- Supports a thin box tray on a turning ring and passes the turning torque to it. Datum: the turning axis, at the ring's top face.
- Ring below: 124 mm inside, 160 mm outside, with four M6 threads on a 71 mm radius, on the x and y axes.
- Tray above: a floor of 3 mm sheet, 372 mm along x and 572 along y, which must lie flat. It has 9 mm holes at (±60, ±60) and may stand up to 12 mm above the ring.
- Drive: a slide, 8 mm thick, turns just below the datum. Its slots need 8 mm pins at x ±44, y 0. Peak torque is 20 N m.
- Load: a 60 kg box that may rest on the tray's two ends only, plus a hand pressing with 150 N on one end, 300 mm from the axis.
- 100 a year.

The tray's floor is too thin to carry a box standing on its ends, so the support must reach out beneath it. I cut a disc with four arms from 10 mm 6061-T6 plate by laser, then drill it in a jig.

The disc is 190 mm across and covers the ring. The 30 mm wide arms run diagonally and end 215 mm from the middle along the tray. At one end each arm takes 148 N of box and 75 N of hand, about 0.23 m beyond the disc: 51 N m over 30 × 10²/6 = 500 mm³ is about 100 MPa, under half of yield.

The ring's M6 screws are countersunk from above, so the tray lies flat. The tray's own screws go into M8 threads in the plate. Two holes from below, 6 mm deep, hold the drive pins by a press fit; each pin passes 20/0.088 = 227 N. Four 40 mm holes in the disc save about 140 g.

The model, in FreeCAD:

```python
"""Tray spider."""

from math import cos, radians, sin

import FreeCAD as App
import Part
from FreeCAD import Vector

Z = Vector(0, 0, 1)
SIDES = (-1, 1)
CORNERS = [(-1, -1), (1, -1), (-1, 1), (1, 1)]
CLEAR = {3: 3.4, 4: 4.5, 5: 5.5, 6: 6.6, 8: 9, 10: 11}
SUNK_HEAD = 2.24  # head of ISO 10642, in diameters
TIGHT = -0.02
RING_INNER_BOLTS_R = 71
TRAY_SCREWS = [(a * 60, b * 60) for a, b in CORNERS]
SPIDER_T, SPIDER_D, SPIDER_ARM, SPIDER_REACH = 10, 190, 30, (110, 200)
TURN_PIN_D = 8
TURN_PIN_R = 44
PIN_DEEP = 6  # of blind dowel holes in plate


def rods(d, points, way, length):
    """Cylinders that start at the points."""
    return [Part.makeCylinder(d / 2, length, p, way) for p in points]


def countersunk(m, points, way, depth):
    return sunk_holes(CLEAR[m], SUNK_HEAD * m, points, way, depth)


def sunk_holes(d, head, points, way, depth):
    heads = [Part.makeCone(head / 2, d / 2, (head - d) / 2, p, way) for p in points]
    return rods(d, points, way, depth) + heads


def ring_of(count, r, z=0, start=45):
    return [Vector(r * cos(a), r * sin(a), z) for a in (radians(start + 360 * k / count) for k in range(count))]


def level(points, z):
    return [Vector(x, y, z) for x, y in points]


def slot(end, width, height):
    """Round-ended bar through the origin, from -end to end."""
    along = Vector(end).normalize() * (width / 2)
    side = Z.cross(along)
    a, b = end - side, end + side
    c, d = side - end, -end - side
    wire = Part.Wire([
        Part.Arc(a, end + along, b).toShape(),
        Part.LineSegment(b, c).toShape(),
        Part.Arc(c, -end - along, d).toShape(),
        Part.LineSegment(d, a).toShape(),
    ])
    return Part.Face(wire).extrude(Z * height)


SPIDER_PINS = [(s * TURN_PIN_R, 0) for s in SIDES]

disc = Part.makeCylinder(SPIDER_D / 2, SPIDER_T)
arms = [slot(Vector(s * SPIDER_REACH[0], SPIDER_REACH[1], 0), SPIDER_ARM, SPIDER_T) for s in SIDES]
spider = disc.multiFuse(arms).removeSplitter()

holes = rods(40, ring_of(4, 44), Z, SPIDER_T)
holes += rods(8, level(TRAY_SCREWS, 0), Z, SPIDER_T)
holes += rods(TURN_PIN_D + TIGHT, level(SPIDER_PINS, 0), Z, PIN_DEEP)
holes += countersunk(6, ring_of(4, RING_INNER_BOLTS_R, SPIDER_T, 0), -Z, SPIDER_T)

result = spider.cut(holes).removeSplitter()
Part.show(result)
```
